- The filter in one short end panel of a debris basket.
- Datum: middle of the panel's foot.
- The panel is a plastic frame, 67.6 wide and 127 high, moulded round the filter. It has four windows: two columns 25 wide, centred at ±15, and two rows, from 12 to 59 and from 65 to 108 high.
- It must stop grains of 0.2 mm and pass water freely.
- When clogged it carries up to 4 kPa, outward.
- Chlorinated water; rinsed with a hose.
- Yearly need: 80,000.

One rectangle covers all four windows, since the bars between them grip it as well. That makes one piece to place in the mould instead of four.

The windows together span 55 x 96 mm. A lap of 3.5 mm all round gives a cloth of 62 x 103 mm, which still ends inside the frame. At 4 kPa the largest window pushes with 25 x 47 x 0.004 = 4.7 N, spread over 144 mm of gripped edge, so the lap has little to hold.

The cloth is polyester with 150 micron openings, finer than the 0.2 mm grains, and 0.3 mm thick. A steel-rule die cuts it from the roll. The corners have a 1 mm radius.

The model, in build123d:

```python
"""End mesh."""

from build123d import *

WINDOW_ROWS = [(12, 59), (65, 108)]
MESH_T = 0.3
MESH_LAP = 3.5


def level(z, x=0, y=0, down=False):
    """A level plane that looks up, or down."""
    return Plane((x, y, z), (1, 0, 0), (0, 0, -1 if down else 1))


def oblong(length, width, plane, radius=0):
    with BuildSketch(plane) as sketch:
        RectangleRounded(length, width, radius) if radius else Rectangle(length, width)
    return sketch.sketch


def disc(diameter, plane):
    with BuildSketch(plane) as sketch:
        Circle(diameter / 2)
    return sketch.sketch


END_MESH = 55 + 2 * MESH_LAP
MESH_HOLE = 4.6
length = END_MESH
holes = ()

low, high = WINDOW_ROWS[0][0] - MESH_LAP, WINDOW_ROWS[1][1] + MESH_LAP
with BuildPart() as cloth:
    extrude(oblong(length, high - low, level(0, 0, (low + high) / 2), 1), amount=MESH_T)
    for x, y in holes:
        extrude(disc(MESH_HOLE, level(0, x, y)), amount=MESH_T, mode=Mode.SUBTRACT)

result = cloth.part
```
